Please design the sheet for the core of a flat three-phase linear motor. The stack is 70 mm deep, and we need 70,000 sheets a year. The magnets below have 12.5 mm poles and pass at up to 3 m/s. Low cogging matters.

Datum: the middle of the tooth faces; the core's back lies 32.2 above and bears on the carriage. Twelve wound bobbins at 14.583 pitch are pushed on from the magnet side. Each is 14 wide and 22.2 high, with a 6.2 wide window, and stands 0.5 above the tooth faces; a 0.25 film parts it from the next. Four steel T-bars at ±21.875 and ±65.625 hold the core up against 2.8 kN. Their neck is 9 wide; their foot is 14 x 3, with its upper side 3 below the back. The unit is cast in resin 186 long.

At 3 m/s the field alternates at 3 / 0.025 = 120 Hz, which suits ordinary 0.5 mm electrical sheet, M400-50A. At this number it is blanked in one stroke from strip with bonding varnish, and 140 sheets make the stack. All corners are R0.3 for the die.

The teeth are straight, 6 wide, so finished bobbins slide on. They are 23 high, which leaves 0.3 between bobbin and yoke. A narrow unwound tooth of 3.8 at each end is there to soften the step where the core ends, against cogging. It makes the sheet 183 long, with 1.5 of resin beyond each end.

T-slots in the back take the bars with 0.2 play at the neck. Each lies over a tooth and leaves 3 mm of yoke beneath; the steel bar in the slot carries part of the flux. The lips above the foot are 3 thick and share 700 N a bar over the whole stack.

The part in build123d (millimetres):

```python
"""Lamination."""

import math
from build123d import *

BED_Z = 17
BELLY_Z = 63
POLE = 12.5
MAGNET_T = 5
MAGNET_SINK = 0.5
TRACK_T = 8.5
MAGNET_Z = BED_Z + TRACK_T - MAGNET_SINK
AIR_GAP = 0.8
COIL_Z = MAGNET_Z + MAGNET_T + AIR_GAP
CORE_H = BELLY_Z - COIL_Z
TEETH, TOOTH_W, TOOTH_H, END_TOOTH, CORE_L, CORE_R = 12, 6, 23, 3.8, 183, 0.3
SLOT_PITCH = 14 * POLE / TEETH
SHEET_T = 0.5
BAR_NECK = 9
BAR_FOOT = 14
BAR_LIP = 3
BAR_FOOT_T = 3
BAR_PLAY = 0.2
BAR_FOOT_PLAY = 0.8
TOOTH_XS = [(k - (TEETH - 1) / 2) * SLOT_PITCH for k in range(TEETH)]
BAR_XS = TOOTH_XS[1::3]


def outline(corners):
    """A face through the corners: (u, v), or (u, v, radius) where it is rounded."""
    with BuildSketch(mode=Mode.PRIVATE) as sketch:
        with BuildLine():
            Polyline([c[:2] for c in corners], close=True)
        make_face()
        for radius in {c[2] for c in corners if len(c) > 2}:
            spots = [c[:2] for c in corners if c[2:] == (radius,)]
            fillet([v for v in sketch.vertices() if any(math.dist((v.X, v.Y), p) < 1e-6 for p in spots)], radius)
    return sketch.sketch


def mirrored(corners):
    """The other half of an outline that is symmetric about u = 0."""
    return [(-c[0], *c[1:]) for c in reversed(corners)]


def lamination_section():
    """Teeth downward from the yoke, a narrow tooth at each end, and four T-slots in the back."""
    end, lip = CORE_L / 2, CORE_H - BAR_LIP
    neck, foot, floor = (BAR_NECK + BAR_PLAY) / 2, (BAR_FOOT + BAR_FOOT_PLAY) / 2, lip - BAR_FOOT_T - BAR_PLAY
    corners = [(-end, 0), (END_TOOTH - end, 0), (END_TOOTH - end, TOOTH_H)]
    for x in TOOTH_XS:
        corners += [(x - TOOTH_W / 2, TOOTH_H), (x - TOOTH_W / 2, 0), (x + TOOTH_W / 2, 0), (x + TOOTH_W / 2, TOOTH_H)]
    corners += [(end - END_TOOTH, TOOTH_H), (end - END_TOOTH, 0), (end, 0), (end, CORE_H)]
    flank = [(neck, CORE_H), (neck, lip), (foot, lip), (foot, floor)]
    for x in reversed(BAR_XS):
        corners += [(x + u, v) for u, v in flank + mirrored(flank)]
    return [(u, v, CORE_R) for u, v in corners + [(-end, CORE_H)]]


with BuildPart() as lamination:
    with BuildSketch():
        add(outline(lamination_section()))
    extrude(amount=SHEET_T)

result = lamination.part
```
